Keep dust and fingers off the spinning optics in a robot vacuum's scanner turret. Everything is measured from the rotor deck's upper face, on its axis; z up, in mm.

The deck is 61 across. It has a centring rim 57.5 across and 1.5 high, and 2.4 clearance holes for 2.2 × 6.5 screws at (±22, 0), put in from below through 2 mm. The optics fill x ±17, y −10 to 20.5, up to z 15.5. Their two lens barrels, 7 across, point to +y at x ±12, z 10.5, and end at y 23.5. Nothing may stand in front of them, not even a clear pane.

Round the cover stand fixed posts, which leave a radius of 32, and above it a fixed cap at z 22. It turns at 300 rpm, driven by a very small motor, so it should be light and balanced. Volume: 60,000 a year.

Light and balanced means a thin round cup, the same all round except where the lenses look out. I mould it in ABS with a 1.6 mm wall. It is 61 mm across at the foot and 20 mm high, which leaves 1.5 mm to the posts and 2 mm to the cap.

The foot slips over the deck's rim with 0.15 mm of play all round, so the rim guides it on. The screws have only 0.1 mm all round in the deck's 2.4 mm holes, so they clamp the hood and also set its centre, to about 0.1 mm. Two bosses, 4.8 mm across, run down from the roof at x ±22, opposite each other for balance and clear of the optics. The screws bite 4.5 mm into them.

The lenses look through two 7.5 mm holes at z 10.5, a quarter of a millimetre wider all round than the barrels. One slide forms both, as they are parallel. The rest of the wall stays closed against dust. The top edge is rounded by 2 mm.

CAD program (CadQuery, mm):

```python
"""Hood. The deck's upper face is at z = 75."""

import math
import cadquery as cq

DRAFT = 0.6
LEAD = 0.3
SMALL_PILOT = 1.7
SMALL_BOSS = 4.8
HEAD_R = 30.5
DECK_TOP = 75
HOOD_TOP = 95
BEAM = 85.5
HOOD_SCREWS = [(22, 0), (-22, 0)]
LENS_X = 12
SIDES = (1, -1)


def both(points):
    """The points and their mirror images across x = 0."""
    return [(s * x, y) for x, y in points for s in SIDES]


def lean(height):
    return rise(height, DRAFT)


def rise(run, angle):
    return run * math.tan(math.radians(angle))


def outline(*corners):
    """A polygon; a corner's third number is its radius."""
    points = [c[:2] for c in corners]
    sketch = cq.Sketch().polygon(points + points[:1])
    for x, y, r in (c for c in corners if len(c) == 3):
        sketch = sketch.reset().vertices(cq.selectors.NearestToPointSelector((x, y, 0))).fillet(r)
    return sketch.reset()


def turned(*corners):
    """Revolves a section of (radius, z) about the z axis."""
    return cq.Workplane("XZ").placeSketch(outline(*corners)).revolve(360, (0, 0, 0), (0, 1, 0))


def posts(d, centres, foot, tip):
    """Round bosses, d across at the tip."""
    boss = turned((0, tip), (d / 2, tip), (d / 2 + lean(abs(tip - foot)), foot), (0, foot))
    return [boss.translate((x, y, 0)) for x, y in centres]


def pilots(d, centres, mouth, end):
    """Drafted holes for tapping screws, d across in the middle of the grip."""
    r = (d + 0.06) / 2
    pin = turned(
        (0, mouth),
        (r + LEAD, mouth),
        (r, mouth + LEAD),
        (r - lean(end - mouth - LEAD), end),
        (0, end),
    )
    return [pin.translate((x, y, 0)) for x, y in centres]


r = HEAD_R - lean(HOOD_TOP - DECK_TOP)
hood = turned(
    (0, HOOD_TOP),
    (r, HOOD_TOP, 2),
    (HEAD_R, DECK_TOP),
    (HEAD_R - 1.6, DECK_TOP),
    (r - 1.6, HOOD_TOP - 1.6, 0.6),
    (0, HOOD_TOP - 1.6),
)

for post in posts(SMALL_BOSS, HOOD_SCREWS, HOOD_TOP - 1, DECK_TOP):
    hood = hood.union(post)
for pilot in pilots(SMALL_PILOT, HOOD_SCREWS, DECK_TOP, HOOD_TOP - 3):
    hood = hood.cut(pilot)

# laser and camera look out here
windows = (
    cq.Workplane("XZ", origin=(0, HEAD_R + 1, 0))
    .pushPoints(both([(LENS_X, BEAM)]))
    .circle(7.5 / 2)
    .extrude(HEAD_R + 1 - 20)
)

result = hood.cut(windows)
```
